Operators read our vacuum pump's oil level through a round glass, and against the dark inside of the casting they would hardly see it. Design a bright background that sits just behind the glass and lets the oil stand in front of it at the bath's true level.

Take the glass's axis as datum. The pane is 40 mm in diameter. A rubber ring of 35 mm bore keeps your part 1 mm behind it. From the back, a threaded ring with a 34 mm bore presses everything together. All of it goes in through an M42 × 1 thread, whose core is about 40.9 mm wide. Nothing sets the part's angle about the axis.

The oil stands anywhere within 12 mm above or below the axis. It is mineral oil at up to 80 °C. The only load is the ring's clamping. 500 a year.

The part has to look bright and still let oil in and air out at every level the bath can take.

It is a disc of bare aluminium, 1 mm thick, with a rim that stands 5 mm high toward the glass. The metal is bright by itself, so there is no coating for hot oil to lift. At 40 mm diameter it passes the thread's core with 0.45 mm to spare all round, and rests on 3 mm of the clamping ring.

Six 8 mm holes on a 25 mm circle join the gap behind the glass to the bath. The disc may end up at any angle. In the worst one, with the top two holes 30° either side of the vertical, they still reach 12.5 × 0.866 + 4 = 14.8 mm above and below the axis. So there is always an opening under the oil and one above it, and at the highest level the upper one is still 2.8 mm high. Four 10 mm holes on a 21 mm circle would reach only 10.5 × 0.707 + 5 = 12.4 mm at their worst. Oil bridges the 0.4 mm that this leaves, and shuts the air in.

The rim is there so that the glass shows the bath's true level. Oil wets both glass and metal. With a surface tension of 0.03 N/m and a density of 870 kg/m³ it climbs 2 × 0.03 / (870 × 9.81 × 0.001) = 0.007 m in a gap of 1 mm, so with a flat disc the glass could read up to 7 mm too high and hide a low bath. The rim bears on the rubber ring and holds the disc 6 mm behind the glass, where the rise falls to 7 / 6 = about 1.2 mm. Its bore is 35 mm, like the rubber ring's. It sets the clamping ring 5 mm further back, and the thread has 9 mm there to take it.

The six holes end 0.5 mm inside the clamping ring's bore, so the ring covers none of them. They take about a third of the visible disc and leave the rest to reflect. The part is turned from 40 mm bar, and its holes are drilled on the same lathe before it is parted off.

CAD program (CadQuery, mm):

```python
"""Glass reflector."""

import cadquery as cq

GLASS_BORE = 42
REFLECTOR_T, REFLECTOR_HOLE_D, REFLECTOR_PCD, REFLECTOR_TURN = 1, 8, 25, 15
RIM_H, RIM_BORE = 5, 35  # the rim keeps the disc away from the glass, so that oil hardly climbs between them

result = (
    cq.Workplane("XY")
    .circle((GLASS_BORE - 2) / 2)
    .extrude(REFLECTOR_T)
    .polarArray(REFLECTOR_PCD / 2, REFLECTOR_TURN, 360, 6)
    .circle(REFLECTOR_HOLE_D / 2)
    .cutThruAll()
    .union(cq.Workplane("XY").circle((GLASS_BORE - 2) / 2).circle(RIM_BORE / 2).extrude(REFLECTOR_T + RIM_H))
)
```
